Five end stops on a CNC router, 200 a year, each hold a rubber buffer 20 mm in diameter and 15 mm long, with an M6 stud of 10 mm, against a carriage that overruns its travel. The buffer's axis runs 25 mm above a flat seat, which has two M6 fixing holes on the same line, 20 and 42 mm behind the buffer's rear face. At the tightest place a ball nut's flange passes 11.4 mm to one side of the axis, and in the worst case a motor drives on into the stop with 9 kN; there is wood dust everywhere.

One block for all five places keeps this to a single sawn length of 35 x 20 mm flat bar. The 20 mm width equals the buffer's and leaves 1.4 mm beside the passing nut.

Two 6.6 mm holes run down through the full 35 mm for long M6 screws. At 9 kN they see 9,000 / (2 x 20.1) = 224 MPa in shear if friction gives way. The push also tips the block about its rear edge, so its 52 mm length puts 32 mm between that edge and the front screw.

The buffer's thread is blind, 11 mm deep. Its core hole ends at 14 mm, just short of the front screw hole.

CAD program (FreeCAD, mm):

```python
"""Stop block. It is screwed down on z = 0; its buffer faces -x."""

import FreeCAD as App
import Part
from FreeCAD import Vector

UP = Vector(0, 0, 1)
RIGHT = Vector(1, 0, 0)
CLEAR = {4: 4.5, 5: 5.5, 6: 6.6, 8: 9}  # ISO 273 medium
PITCH = {4: 0.7, 5: 0.8, 6: 1, 8: 1.25, 16: 2}
BUFFER_STUD = 10
STOP_L, STOP_W, STOP_H = 52, 20, 35
STOP_SCREWS, STOP_HOLE_Z = (20, 42), 25


def drill(part, diameter, depth, way, points):
    """Round holes from the given points along one direction, in the given part."""
    for p in points:
        part = part.cut(Part.makeCylinder(diameter / 2, depth, p, way))
    return part


def tap_blind(part, size, depth, way, points):
    """Blind threads, with the core hole three pitches deeper."""
    part = drill(part, size, depth, way, points)
    return drill(part, size - PITCH[size], depth + 3 * PITCH[size], way, points)


block = Part.makeBox(STOP_L, STOP_W, STOP_H, Vector(0, -STOP_W / 2, 0))
block = drill(block, CLEAR[6], STOP_H, UP, [Vector(x, 0, 0) for x in STOP_SCREWS])
block = tap_blind(block, 6, BUFFER_STUD + 1, RIGHT, [Vector(0, 0, STOP_HOLE_Z)])

result = block
Part.show(result)
```
